A toy telescope stands on the guard rail of a children's garden lookout. This part sits on the rail and carries the telescope's turning yoke.

- The rail and the slat behind it are together 40 mm thick. The rail's flat top is the datum.
- The yoke has a round foot of 17 mm diameter, which turns on a level face 13 mm above the datum.
- An M6 bolt comes down through the yoke and reaches 12 mm below that face. Its lock nut is 10 mm across flats and 7 mm high, and must not turn.
- Nothing may touch the rail's top under the bolt.
- A child leans on the telescope with 100 N.
- Outdoors all year, in full sun.
- 2,000 a year.

The part has to grip a 40 rail, hold a nut still and offer a flat face to turn on. An upside-down U does the first. It is 41 wide inside at the tips and 3 thick, so it drops over the timber with a little play. It is 44 long, with sides that reach 32 down, taper and end in round corners.

I mould it in ASA, which stands sunlight. A boss rises 10 above the U and narrows from 18 to 17, the yoke's diameter. It is cored from below by a hexagonal pocket, 10.6 across flats at its mouth and 10 deep. The nut sits at the top of the pocket under 3 of plastic. The bolt's end stands 2 below the nut, still 1 clear of the rail.

Two 4.5 holes in each side take screws into the timber. They are drilled after moulding, because moulding them would need side cores.

The part in CadQuery (millimetres):

```python
"""Telescope saddle."""

import math
import cadquery as cq


def tan(angle): return math.tan(math.radians(angle))


def pair(half, middle=0): return middle - half, middle + half


RAIL_T = 24
BOARD_T = 16
EASE = 2
DRAFT = 1
SADDLE_L, SADDLE_H, SADDLE_T, SADDLE_BOSS, SADDLE_SCREW, SADDLE_HOLES, SADDLE_GAP = 44, 32, 3, 10, 22, pair(11), RAIL_T + BOARD_T + 1
STEM_D = 17
SADDLE = (SADDLE_GAP, SADDLE_H + SADDLE_T, SADDLE_T, SADDLE_T + EASE), (SADDLE_L, 4, 12)
M6_HOLE = 6.6
SCREW_HOLE = 4.5


def turned(*outline):
    return cq.Workplane("XZ").polyline(outline).close().revolve(360, (0, 0, 0), (0, 1, 0))


def channel_block(gap, high, wall, radius, long, inset=0):
    """The outside of a moulded U along Y that stands on z = 0, or with an inset the room in it. It is gap wide inside its tips."""
    half, lean = gap / 2 + wall - inset, high * tan(DRAFT / 2)
    return (
        cq.Workplane("XZ")
        .polyline([(lean - half, inset), (half - lean, inset), (half, high), (-half, high)])
        .close()
        .extrude(long / 2, both=True)
        .edges("|Y").edges("<Z")
        .fillet(radius - inset)
    )


def channel(section, side):
    (gap, high, wall, _), (long, taper, tip) = section, side
    narrow = long / 2 - high * tan(taper)
    outline = (
        cq.Workplane("YZ")
        .polyline([(-long / 2, 0), (long / 2, 0), (narrow, high), (-narrow, high)])
        .close()
        .extrude(gap, both=True)
        .edges("|X").edges(">Z")
        .fillet(tip)
    )
    return (
        channel_block(*section, long)
        .cut(channel_block(*section, long, wall))
        .intersect(outline)
    )


drilled = True

top = SADDLE_BOSS + SADDLE_T
saddle = (
    channel(*SADDLE)
    .rotate((0, 0, 0), (0, 0, 1), 90)
    .rotate((0, 0, 0), (1, 0, 0), 180)
    .translate((0, 0, SADDLE_T))
    .union(turned((0, SADDLE_T), (STEM_D / 2 + 0.5, SADDLE_T), (STEM_D / 2, top), (0, top)))
)
saddle = (
    saddle.edges("%CIRCLE")
    .filter(lambda e: abs(e.Center().z - SADDLE_T) < 0.001)
    .fillet(1.5)
)

# keeps the nut from turning
nut = cq.Workplane("XY").polygon(6, 2 * 5.3 / math.cos(math.pi / 6)).extrude(SADDLE_BOSS, taper=DRAFT)
saddle = saddle.cut(nut).cut(cq.Workplane("XY").circle(M6_HOLE / 2).extrude(2 * top, both=True))

if drilled:
    screws = (
        cq.Workplane("XZ")
        .pushPoints([(x, -SADDLE_SCREW) for x in SADDLE_HOLES])
        .circle(SCREW_HOLE / 2)
        .extrude(SADDLE_GAP, both=True)
    )
    saddle = saddle.cut(screws)

result = saddle
```
